The left drive wheel hangs on a swinging arm, held between two of these uprights, 27.5 mm apart. Heights are from the chassis plate's top, y is rearwards from the axle, x from the robot's centre.

Each upright takes two M8 bolts: the arm's pivot at y -115, 36 up, and a shock absorber's eye at y -55, 154 up. It also supports the deck, 208 up. Facing sides are at x -146.25 and -173.75. M5 screws come through the plate at x -130.25 and -160.75, y -105 and -55, and through the deck at the same x, y -55.

Keep clear of:
- the wheel's opening in the plate, beyond x -180 and behind y -72
- under the foot, a caster's opening in the plate, 122 across, centred at x -160, y -178
- a brake, 84 across, on the axle line beside the outer upright; it swings with the arm, 7° up and 5.8° down
- the arm's underside, 24.5 up when level, and 17 up at y -45 when the arm hangs at its lowest
- a sensor slot's wall, ahead of y -67 from 147 up
- a post, 16 across, from plate to deck at x -112, y -52

Load: 210 N each, with shocks. 4,000 a year.

One pattern can serve both places if both feet point to the robot's centre. They must anyway, because an outward foot on the outer upright would hang over the wheel's opening. The inward one passes under the arm: sheet and clinch nut are only 5 mm high against 17 with the arm at its lowest. Foot and head are 25 mm long, which keeps the inner upright 1.25 mm from the post.

It is 3 mm mild steel, laser cut, bent at both ends and plated. The web is broad below, reaching forward to y -127 round the pivot bolt, then tapers to 20 mm between y -65 and -45. That leaves 2 mm behind the sensor slot and 3 mm ahead of the brake, or 1.9 mm when the arm hangs at its lowest.

The steel is strong enough: 210 N on an 8 mm bolt in 3 mm sheet is 9 MPa. Bending of the head counts for more. If the deck bore only at its screw, 14.5 mm from the web's middle, the 20 mm strip would see 210 x 14.5 / (20 x 3² / 6) = 102 MPa, still under half of the 235 MPa at which mild steel yields. Two M5 clinch nuts in the foot and one in the head let the plate's and the deck's screws go in from outside.

CAD program (CadQuery, mm):

```python
"""Left stanchion."""

import cadquery as cq

CLINCH_HOLE = {3: 4.2, 4: 5.4, 5: 6.4}
SLOT_Z = 189
PLATE_Z, PLATE_T = 34, 5
FLOOR = PLATE_Z + PLATE_T
ROCKER = (25, 40)
PIVOT_Y = -115
PIVOT_Z = 75
PIVOT_SLEEVE = (12, 8.2, ROCKER[0] + 2.5)
SHOCK_Y = -55
SHOCK_Z = 93
SHOCK_LENGTH = 100
STANCHION, STANCHION_T, STANCHION_FOOT, STANCHION_SCREW = (70, 20), 3, 25, (16, 50)  # wide at foot and head
DECK_Z = 247

FOOT_HOLES, HEAD_HOLE = [(STANCHION_SCREW[0], SHOCK_Y - k * STANCHION_SCREW[1]) for k in (1, 0)], [(STANCHION_SCREW[0], SHOCK_Y)]


def make_stanchion():
    """The left-hand upright. z is from the ground, with the plate's top at 39; x is from the web's side away from the robot's centre; y is from the axle."""
    t, (foot, head) = STANCHION_T, STANCHION
    back, nose = SHOCK_Y + head / 2, PIVOT_Y - 12
    side = [(back, FLOOR), (back, DECK_Z), (back - head, DECK_Z), (back - head, SLOT_Z - 15), (nose, PIVOT_Z + 12), (nose, PIVOT_Z - 8), (back - foot, FLOOR + 12), (back - foot, FLOOR)]

    inside = (
        cq.Workplane("XY", origin=(t, nose, FLOOR + t))
        .box(STANCHION_FOOT, back - nose, DECK_Z - FLOOR - 2 * t, centered=False)
        .edges("|Y and <X")
        .fillet(t)
    )
    channel = (
        cq.Workplane("XY", origin=(0, nose, FLOOR))
        .box(STANCHION_FOOT, back - nose, DECK_Z - FLOOR, centered=False)
        .edges("|Y and <X")
        .fillet(2 * t)
        .cut(inside)
    )
    body = channel.intersect(cq.Workplane("YZ").polyline(side).close().extrude(STANCHION_FOOT))

    web_holes = (
        cq.Workplane("YZ")
        .pushPoints([(PIVOT_Y, PIVOT_Z), (SHOCK_Y, SHOCK_Z + SHOCK_LENGTH)])
        .circle(PIVOT_SLEEVE[1] / 2)
        .extrude(t)
    )
    foot_holes = cq.Workplane("XY").workplane(offset=FLOOR).pushPoints(FOOT_HOLES).circle(CLINCH_HOLE[5] / 2).extrude(t)
    head_hole = cq.Workplane("XY").workplane(offset=DECK_Z - t).pushPoints(HEAD_HOLE).circle(CLINCH_HOLE[5] / 2).extrude(t)
    return body.cut(web_holes).cut(foot_holes).cut(head_hole)


result = make_stanchion()
```
